This is the housing of a laser gas analyser that hangs under a drone. Datum: centre of its top face, z up.

- Optical bench inside: 156 x 232 x 4 mm, upper face at z = -6, with screw heads up to 2.4 mm high on it. It hangs on four 7 mm posts through the top, on a 40 mm circle at 45°. The bench carries everything else, so the case must not strain it.
- Floor plate: 170.8 x 246.8 x 2 mm, underside at z = -102. Air enters and leaves through it.
- Neck on top: a hollow flange, 80 mm across inside and 84 outside, has to be centred.
- An 18 mm way on the axis for a cable.
- Landing legs leave 240 mm of width. The ground is at z = -167.
- Sun, light rain and knocks. 500 a year.

Nothing hangs on the case itself, so it is a plain rain cover: a box open underneath, moulded in ASA with 2 mm walls. It measures 176 x 252 x 106 mm, which leaves 61 mm to the ground.

The walls have 1° of draft, so the box narrows upward. At the floor plate that leaves about half a millimetre all round, and at the bench still 6 mm a side. The walls end 4 mm below the floor's underside, so drips fall clear of it.

Four pillars under the top reach z = -6 and just fill the space above the bench. The posts pass through them in 7.2 mm holes, so no force has to go through the plastic.

On top, a ring 79.6 mm across and 1.5 high centres the neck. The sprue stands on a small pad inside that ring, where the neck hides its mark and the visible faces stay clean. Inside, the roof meets the walls in a 1 mm cove.

The part in CadQuery (millimetres):

```python
"""Analyser case. A plain box, open underneath; one degree of draft"""

import math
import cadquery as cq

COVE = 1
NECK_FLANGE_D = 84
NECK_SCREW_PCD = 40
NECK_BORE = 18
NECK_POST_WAY = 7.2
PILLAR_D = 10.8
BOX = (176, 252, 106)
BOX_WALL = 2
RING_RISE, CASE_GATE = 1.5, (27, 0)
BENCH_DROP = 6


def polar(radius, angle):
    return radius * math.cos(math.radians(angle)), radius * math.sin(math.radians(angle))


def pin(x, y, z0, z1, d, draft=1.0):
    """An upright boss or cored hole, d across at z0; it narrows toward z1 by the draft."""
    tip = d - 2 * abs(z1 - z0) * math.tan(math.radians(draft))
    return cq.Solid.makeCone(d / 2, tip / 2, abs(z1 - z0), cq.Vector(x, y, z0), cq.Vector(0, 0, z1 - z0))


def pad(z0, z1, width, length, radius, draft=1.0):
    """An upright block or pocket, width x length at z0; it narrows toward z1 by the draft."""
    outline = cq.Sketch().rect(width, length).vertices().fillet(radius)
    return cq.Workplane("XY", origin=(0, 0, z0)).placeSketch(outline).extrude(z1 - z0, taper=draft)


NECK_SCREWS = [polar(NECK_SCREW_PCD / 2, a) for a in range(45, 360, 90)]

case = pad(-BOX[2], 0, BOX[0], BOX[1], 3.5).faces(">Z").edges().fillet(1.2)
room = (
    pad(-BOX[2], -BOX_WALL, BOX[0] - 2 * BOX_WALL, BOX[1] - 2 * BOX_WALL, 3)
    .faces(">Z").edges().fillet(COVE)
)
case = case.cut(room)

for x, y in NECK_SCREWS:
    case = case.union(pin(x, y, -BOX_WALL, -BENCH_DROP, PILLAR_D + 0.6))

ring = (
    cq.Workplane("XZ")
    .polyline([
        (NECK_FLANGE_D / 2 - 3.4, 0),
        (NECK_FLANGE_D / 2 - 2.2, 0),
        (NECK_FLANGE_D / 2 - 2.3, RING_RISE),
        (NECK_FLANGE_D / 2 - 3.3, RING_RISE),
    ])
    .close()
    .revolve(360, (0, 0, 0), (0, 1, 0))
)
case = case.union(ring).union(pin(*CASE_GATE, 0, RING_RISE, 6, 3))

for x, y, d in ((0, 0, NECK_BORE), *((*p, NECK_POST_WAY) for p in NECK_SCREWS)):
    case = case.cut(pin(x, y, -BENCH_DROP - 1, 1, d, -1))

result = case
```
